Inside the welded steel tub of a small robot vehicle, the wall that carries a rear suspension needs tying to the battery tunnel beside it. Measure y outward from the tunnel's side face and z up from the tub floor.

- Join the tunnel's side, flat up to z = 103, to a reinforcing plate whose face is at y = 28, from z = 10 to 137. Both are steel and can be welded.
- Stay clear of the tunnel's foot and its bend, below z = 6, and of an electronics tray at z = 115.
- Let a 7 mm motor lead pass lengthwise at y = 14, z = 93, in a grommet for a 16 mm hole.
- Suspension pivots at z = 55 and z = 127 push and pull the wall with up to 1,800 N each, in opposite directions.
- 200 a year; the space may be damp.

The two pivot forces form a couple of 1,800 x 72 mm = 130 N m, which would twist the wall. A flat plate across the gap takes it in its own plane, where even thin sheet is stiff.

The neighbours set the width of 28 mm. I make it 100 mm high, from z = 11 to 111, which clears the foot below and leaves 4 mm under the tray. In 2 mm sheet, the weakest section is through the 16 mm grommet hole. If the rib takes the whole couple, the stress there is about 57 MPa, a quarter of the yield, so thicker plate is not needed.

S235 welds readily to both neighbours. Bare, it would rust in a damp space, so the rib is painted together with the tub after welding. The laser cuts outline and hole in one pass, and there are no bends. The plate is symmetrical through its thickness, so the same piece turned round serves the other side.

The part in build123d (millimetres):

```python
"""Mount rib, drawn in the vehicle's coordinates: the tunnel's side face is at y = 69 and the tub floor at z = 125."""

from build123d import *

X = Vector(1, 0, 0)
Z = Vector(0, 0, 1)


def at(x, y, z, facing=Z, x_dir=None):
    """A place whose own z points along facing."""
    return Location(Plane((x, y, z), x_dir=x_dir, z_dir=facing))


WHEELBASE = 550
REAR = -WHEELBASE / 2
SHEET = 2
TUB_HALF = 105
INNER_HALF = TUB_HALF - SHEET
TUNNEL_HALF = 69
DOUBLER_T = 6
LEAD_Y = 83
GROMMET_HOLE = 16
RIB_GROMMET = at(REAR + SHEET / 2, LEAD_Y, 218, X)


def drill(d, depth, places):
    with Locations(*places):
        Hole(d / 2, depth)


def outline(points):
    """A flat face through corners (x, y, z), or (x, y, z, radius) where they are rounded."""
    face = Face(Wire.make_polygon([p[:3] for p in points]))
    for p in points:
        if len(p) > 3:
            face = face.fillet_2d(p[3], [min(face.vertices(), key=lambda v: (Vector(v) - Vector(p[:3])).length)])
    return face


def prism(points, by, mode=Mode.ADD):
    extrude(outline(points), amount=Vector(by).length, dir=by, mode=mode)


with BuildPart() as rib:
    prism([(REAR - SHEET / 2, y, z) for y, z in ((TUNNEL_HALF, 136), (INNER_HALF - DOUBLER_T, 136), (INNER_HALF - DOUBLER_T, 236), (TUNNEL_HALF, 236))], X * SHEET)
    drill(GROMMET_HOLE, SHEET, [RIB_GROMMET])

result = rib.part
```
